In a dispensing valve for epoxy resin and amine hardener, a stainless poppet shuts upward against a renewable seat. The seat lives in a 13 mm bore, 13 mm deep, closed from below by a flat nose plate, which is the datum. Above the bore the passage continues at 6.2 mm. The poppet is 8 mm across with a 45° cone on top. When shut, the cone's lower edge is 9.8 mm above the datum; it opens 4 mm downward. Air shuts it with up to 150 N, and the liquid above is at up to 25 bar. No liquid may creep round the outside, in workshops from 10 to 35 °C. The inlet drilling is 5.5 mm, and the flow should not be throttled below it around the poppet. Each valve has two, so 240 a year plus spares.

The seat must seal against a hard cone and resist both liquids, so it is PTFE, turned from rod. It is a sleeve 13 mm long that fills the bore, and the nose plate keeps it in. Its outside is 13.1 mm, an interference of 0.1 mm, and a chamfer at the top helps it in. That alone does not keep the outside tight: from 35 to 10 °C PTFE shrinks by about 0.7%, which is 0.09 mm here, and creep takes up the rest. With the press fit alone, liquid could creep past the seat in a cold workshop. The sleeve therefore has a groove for an 11 x 1 mm EPDM O-ring, 11.5 mm in diameter at its floor and 1.4 mm wide, from 10.8 to 12.2 mm above the datum. The bore leaves the 1 mm cord a depth of 0.75 mm; when the floor has lost 0.1 mm of diameter to the press fit and 0.09 mm to the cold, the cord is still squeezed by about 0.1 mm. The ring is renewed with the seat.

The sealing cone runs from 7.6 to 6.2 mm diameter at the poppet's own 45°. Below it the bore opens to 10 mm. The ring left round the 8 mm poppet is 28 mm², more than the inlet's 24 mm².

The cone's projected area is 15 mm², so 150 N presses it with 10 MPa. PTFE creeps slowly at that pressure. The seat is therefore a wear part. With the nose off and the poppet drawn out, it is pulled out downward with an internal puller and replaced.

The model, in CadQuery:

```python
"""Valve seat. A PTFE sleeve that the nose keeps in; the poppet shuts on its cone, and it is renewed when worn. The datum, the nose plate's face, is z = 5."""

import cadquery as cq

LEAD_IN = 0.5
POPPET_ROOM = 10
CHAMBER_D = 6.2
SEAT_D, SEAT_Z, SEAT_OUTSIDE, SEAT_TOP, SEAT_TIGHT = 7.6, 15, 13, 18, 0.1
SEAT_GROOVE_D, SEAT_GROOVE = 11.5, (15.8, 17.2)  # for an 11 x 1 EPDM O-ring, which keeps the outside tight in the cold
NOSE_T = 5


def turned(outline):
    """Revolves an outline of (diameter, height) points about the z axis."""
    return cq.Workplane("XZ").polyline([(d / 2, h) for d, h in outline]).close().revolve(360, (0, 0), (0, 1))


SEAT_LINE = [(POPPET_ROOM, NOSE_T), (POPPET_ROOM, SEAT_Z), (SEAT_D, SEAT_Z), (CHAMBER_D, SEAT_Z + (SEAT_D - CHAMBER_D) / 2)]

d = SEAT_OUTSIDE + SEAT_TIGHT
low, high = SEAT_GROOVE
result = turned([*SEAT_LINE, (CHAMBER_D, SEAT_TOP), (d - 1, SEAT_TOP), (d, SEAT_TOP - LEAD_IN),
                 (d, high), (SEAT_GROOVE_D, high), (SEAT_GROOVE_D, low), (d, low), (d, NOSE_T)])
```
